- This is the fixed rod of an outboard steering cylinder. The barrel slides along it, and oil pushes against a piston held at its middle.
- Positions count from mid length, the same on both sides.
- Piston: 20 mm bore, with thin steel skirts from 21 to 26.5 mm that can be pressed inward.
- Support arms: 20 H7 sockets from 259 to 276.5 mm. An M12 bolt comes through each socket floor, reaches 30.6 mm further in and takes 50 Nm.
- Seals, wipers and guide bushes for a 20 mm rod slide out to 246.5 mm. They are pushed on over the rod's ends, also when renewed.
- The fitter holds the rod with a spanner 8 mm thick.
- Loads: 6.8 kN along the rod at 105 bar, and an estimated 270 Nm of bending near the middle.
- Salt spray outside, oil inside. 2,000 a year.

The rod must carry 270 Nm where the piston sits, so nothing may cut deep there. A cross pin would put a hole at mid rod. I turn two round grooves instead, 0.4 mm deep with a 4 mm radius, 24 mm either side of the middle, for the piston's skirts.

The grooves leave 19.13 mm, a section modulus of 687 mm³, so bending gives 270,000 / 687 = 393 MPa before the notch is counted. That calls for 17-4PH aged to 860 MPa yield. Fatigue at the grooves still needs a test.

The rod is 553 mm long, to reach both socket floors. It is ground to 19.93 mm and hard chromed for the seals. Each end has a slim lead-in, and the 18 mm flats end in 30° ramps, because seals pass over both. The flats are 10 mm long for the spanner and start just beyond the wipers' travel.

Each M12 hole is opened to 12.2 mm for its first 12 mm, which gives the bolt a free length to stretch.

The model, in build123d:

```python
"""Piston rod."""

import math
from build123d import *

POINT = math.tan(math.radians(31))  # slope of a drill point
ROD = 20
ROD_D = ROD - 0.07  # f7 once chromed
ROD_HALF = 276.5
ROD_FLATS = 18
ROD_FLAT_AT = 253.5
ROD_FLAT_L = 10
FLAT_RAMP, FLAT_BLEND = 30, 3.175  # the seals ride over the ends of the flats
ROD_LEAD = (0.6, 1.3)  # lead-in for the seals
BOLT = 12
BOLT_DRILL, BOLT_TAPPED, BOLT_DRILLED = 10.2, 34, 38
BOLT_FREE = (12.2, 12)  # counterbore that gives the bolt a length to stretch in
SKIRT_END = 26.5
SWAGE_AT, SWAGE_R, SWAGE_DEPTH = 24, 4, 0.4  # the grooves are shallow and round, since the rod bends most here


def turned(*profile):
    """A body of revolution about z, from (diameter, z) points."""
    with BuildPart() as body:
        with BuildSketch(Plane.XZ):
            Polygon(*[(d / 2, z) for d, z in profile], align=None)
        revolve(axis=Axis.Z)
    return body.part


def drilled(d, depth):
    """What a drill takes out, from z = 0 downward."""
    return turned((0, 0), (d, 0), (d, -depth), (0, -depth - POINT * d / 2))


def swages(d):
    """Two round beads that sink SWAGE_DEPTH into the diameter d."""
    with BuildPart() as rings:
        with Locations((0, 0, -SWAGE_AT), (0, 0, SWAGE_AT)):
            Torus(d / 2 - SWAGE_DEPTH + SWAGE_R, SWAGE_R)
        Cylinder(d / 2 + 0.5, 2 * SKIRT_END, mode=Mode.INTERSECT)
    return rings.part


def rounded(corners):
    """A face from (x, y, radius) corners."""
    with BuildSketch() as face:
        Polygon(*[(x, y) for x, y, r in corners], align=None)
        for x, y, r in corners:
            if r:
                fillet(face.vertices().sort_by_distance((x, y))[0], r)
    return face.sketch


tip, full = ROD_D - 2 * ROD_LEAD[0], ROD_HALF - ROD_LEAD[1]
run = 2 / math.tan(math.radians(FLAT_RAMP))
flat = rounded([(2, -ROD_FLAT_L / 2 - run, 0), (2, ROD_FLAT_L / 2 + run, 0), (0, ROD_FLAT_L / 2, FLAT_BLEND), (0, -ROD_FLAT_L / 2, FLAT_BLEND)])
with BuildPart() as rod:
    add(turned((0, -ROD_HALF), (tip, -ROD_HALF), (ROD_D, -full), (ROD_D, full), (tip, ROD_HALF), (0, ROD_HALF)))
    add(swages(ROD_D), mode=Mode.SUBTRACT)
    with Locations(Pos(0, 0, ROD_HALF), Location((0, 0, -ROD_HALF), (180, 0, 0))):
        CounterBoreHole(BOLT / 2, BOLT_FREE[0] / 2, BOLT_FREE[1], BOLT_TAPPED)
        add(drilled(BOLT_DRILL, BOLT_DRILLED), mode=Mode.SUBTRACT)
    with BuildSketch(Plane.YZ):
        with GridLocations(0, 2 * ROD_FLAT_AT, 1, 2), PolarLocations(ROD_FLATS / 2, 2):
            add(flat)
    extrude(amount=ROD, both=True, mode=Mode.SUBTRACT)

result = rod.part
```
